A heat sink lies on two power chips that stand 3.5 mm above a circuit board. Four M3 screws pull it down, at 17.5 mm either side of the centre and 43 mm apart lengthwise. Something must keep the sink from tilting and the board from bending as they are tightened.

Each screw passes through a 3.4 mm hole in the sink's 5 mm base and a 3.2 mm hole in the board, into a standoff below. Reckon with 1 kN a screw. The screws also earth the sink, so the part should conduct. There is vibration; the air is dry. 4,000 a year.

The length has to equal the chips' height, 3.5 mm, so that sink and chips meet with only a film of paste between them. A plain sleeve round each screw does this.

I turn it from free-cutting steel bar: drilled, faced and parted in one pass, with the length held by the lathe. Plastic would creep under the screw and let the sink work loose, and it wouldn't conduct.

The bore is 3.2 mm for the M3 screw. The outside is 6 mm, with 0.3 mm chamfers, which leaves a ring of 15 mm² on the board. At 1 kN the pressure is 67 MPa. Zinc plating keeps rust off the board and still conducts.

CAD program (build123d, mm):

```python
"""Sink spacer."""

from build123d import *

SLEEVE_EDGE = 0.3
SPACER_D = 16
SPACER_L = 3.5
CHEEK_X = 21
TIE_D = 9
BRIDGE = (11, 15.9, 3.5)
PANEL_COLLAR = (16, 3)
UP = (Align.CENTER, Align.CENTER, Align.MIN)


def sleeve(d, bore, length):
    """A turned sleeve with its outer edges broken."""
    with BuildPart() as part:
        Cylinder(d / 2, length, align=UP)
        Cylinder(bore / 2, length, align=UP, mode=Mode.SUBTRACT)
        chamfer(part.edges().filter_by(GeomType.CIRCLE).filter_by(lambda e: e.radius > bore / 2 + 0.1), SLEEVE_EDGE)
    return part.part


SLEEVES = {  # outside, bore, length
    "Ball spacer": (SPACER_D, 12.2, SPACER_L),
    "Tie sleeve": (TIE_D, 6.2, 2 * CHEEK_X),
    "Panel collar": (PANEL_COLLAR[0], 8.2, PANEL_COLLAR[1]),
    "Sink spacer": (6, 3.2, BRIDGE[2]),
}

result = sleeve(*SLEEVES['Sink spacer'])
```
